Please design the fixed part of a brushless outrunner motor for a spraying drone. It carries the bearings and the stator, and screws to the arm from below.

Heights are from its foot. Two 6001 bearings (12 × 28 × 8 mm) sit on one axis with an 11 mm spacer between them, the lower one starting at 4 mm. The stator has a 36 mm bore and is 96 mm across; its core occupies 14 to 30 mm and is bonded on, and its windings stand out 2 mm above and below. The spinning magnet ring, 104 mm outside, begins at 11 mm.

Four M4 screws come up at (±15, ±28.5) mm. The phase leads pass down through a 12.5 mm hole at (−27, 0) mm, which is sealed round them. The foot stands on the speed controller's lid, whose edges lie at y = ±31 mm. The propeller lifts with up to 216 N, which pulls the bearings upward, and the stator reacts 8 N m. Spray and wash water will enter the motor and must get out again. 12,000 a year.

Two bearings and a stator must share one axis, so I cast a dish and tower in A380 and turn the tower's seats.

- **Bearings:** one straight bore of 27.99 mm takes both. A 23 mm lip supports the lower one. The upper is held by a circlip in a 29.4 mm groove, which carries the 216 N of lift in metal, not in glue.
- **Stator:** the tower is 36 mm outside, with a shoulder at 14 mm. On a 16 mm bond, 8 N m gives about 0.25 MPa of shear.
- **Dish:** its floor is 3 mm thick and its rim is 102 mm across. The rim ends at 9 mm, 2 mm below the magnet ring.
- **Screws:** the four M4 threads run through bosses 8 mm high, because 3 mm of floor would hold too few turns.
- **Water:** ten 6 mm holes on an 86 mm circle drain the dish and let air in. They lie on its slope, so round holes alone would leave up to 1.7 mm of water on the floor. The two at (0, ±43) mm therefore run inward as slots, 5 mm wide, to 34 mm from the axis: 2 mm into the flat floor, and still 3 mm outside the edge of the lid below.

The paint keeps fertiliser off the casting, except on the turned seats and in the threads, which must stay free of paint.

The part in CadQuery (millimetres):

```python
"""Motor base. A drained dish with the tower that carries the bearings and the stator.

z = 0 is the axis of the arm's tube; the foot, from which the brief measures heights, is at z = 46.
"""

import math
import cadquery as cq

BASE_BOLTS = [(x, y) for x in (-15, 15) for y in (-28.5, 28.5)]
EAR_D, BASE_BOSS_Z = 8.6, 54
BASE_Z = 46
PHASE_X, PHASE_HOLE = -27, 12.5
MOTOR_D, DISH_Z, TOWER_OD, TOWER_Z = 104, 55, 36, 81
BEARING, BEARING_SEAT = (12, 28, 8), 27.99  # 6001 in an M7 bore
BEARINGS_Z = (50, 69)
CLIP_GROOVE = (29.4, 1.3)
STATOR_Z = (60, 76)


def tan(degrees):
    return math.tan(math.radians(degrees))


def posts(places, d, start, end, draft):
    """Round bosses or core pins, d across at their free ends."""
    height = abs(end - start)
    post = cq.Solid.makeCone(d / 2 + height * tan(draft), d / 2, height, cq.Vector(0, 0, start), cq.Vector(0, 0, end - start))
    return places.eachpoint(lambda location: post.moved(location))


BASE_T, BASE_FOOT_R, BASE_LIP, BASE_VENT = 3, 37, 23, (43, 6, 10)  # vents: circle radius, size, count
BASE_SLOT = (34, 5)  # drain slots: inner end from the axis, width

floor, r = BASE_Z + BASE_T, MOTOR_D / 2 - 1
seat, clip = BEARING_SEAT / 2, BEARINGS_Z[1] + BEARING[2]
dish = [(BASE_FOOT_R, BASE_Z), (r, DISH_Z - 2.5), (r - 0.2, DISH_Z), (r - 2, DISH_Z), (BASE_FOOT_R - 1, floor), (TOWER_OD / 2 + 1.6, floor)]
tower = [(TOWER_OD / 2 + 1.2, STATOR_Z[0]), (TOWER_OD / 2, STATOR_Z[0]), (TOWER_OD / 2, TOWER_Z - 0.5), (TOWER_OD / 2 - 0.5, TOWER_Z), (seat + 0.5, TOWER_Z), (seat, TOWER_Z - 0.5),
         (seat, clip + CLIP_GROOVE[1]), (CLIP_GROOVE[0] / 2, clip + CLIP_GROOVE[1]), (CLIP_GROOVE[0] / 2, clip), (seat, clip),
         (seat, BEARINGS_Z[0]), (BASE_LIP / 2, BEARINGS_Z[0])]
base = (
    cq.Workplane("XZ")
    .polyline([*dish, *tower, (BASE_LIP / 2 - 0.3, BASE_Z)])
    .close()
    .revolve(360, (0, 0, 0), (0, 1, 0))
)

# flat for the gate
gate = cq.Workplane("XY", origin=(r - 0.75, 0, DISH_Z - 2.5)).rect(1.5, 12).extrude(2.5, taper=1.5)
base = base.union(gate)

bolts = cq.Workplane("XY").pushPoints(BASE_BOLTS)
base = base.union(posts(bolts, EAR_D - 0.6, floor - 1, BASE_BOSS_Z, 3))
bolt_holes = cq.Workplane("XY", origin=(0, 0, BASE_Z)).pushPoints(BASE_BOLTS).circle(4 / 2).extrude(BASE_BOSS_Z - BASE_Z)  # M4
base = base.cut(bolt_holes)

phase = cq.Workplane("XY").pushPoints([(PHASE_X, 0)])
base = base.cut(posts(phase, PHASE_HOLE, floor + 1, BASE_Z, 3))

vents = cq.Workplane("XY").polarArray(BASE_VENT[0], 18, 360, BASE_VENT[2])
base = base.cut(posts(vents, BASE_VENT[1], DISH_Z, BASE_Z, 3))

# two vents run in to the flat floor and drain it
slot_y = (BASE_SLOT[0] + BASE_VENT[0]) / 2
slot_h = DISH_Z - BASE_Z
flare = 2 * slot_h * tan(3)
slots = (
    cq.Workplane("XY", origin=(0, 0, DISH_Z))
    .pushPoints([(0, slot_y), (0, -slot_y)])
    .rect(BASE_SLOT[1] + flare, BASE_VENT[0] - BASE_SLOT[0] + flare)
    .extrude(-slot_h, taper=3)
)
base = base.cut(slots)

result = base
```
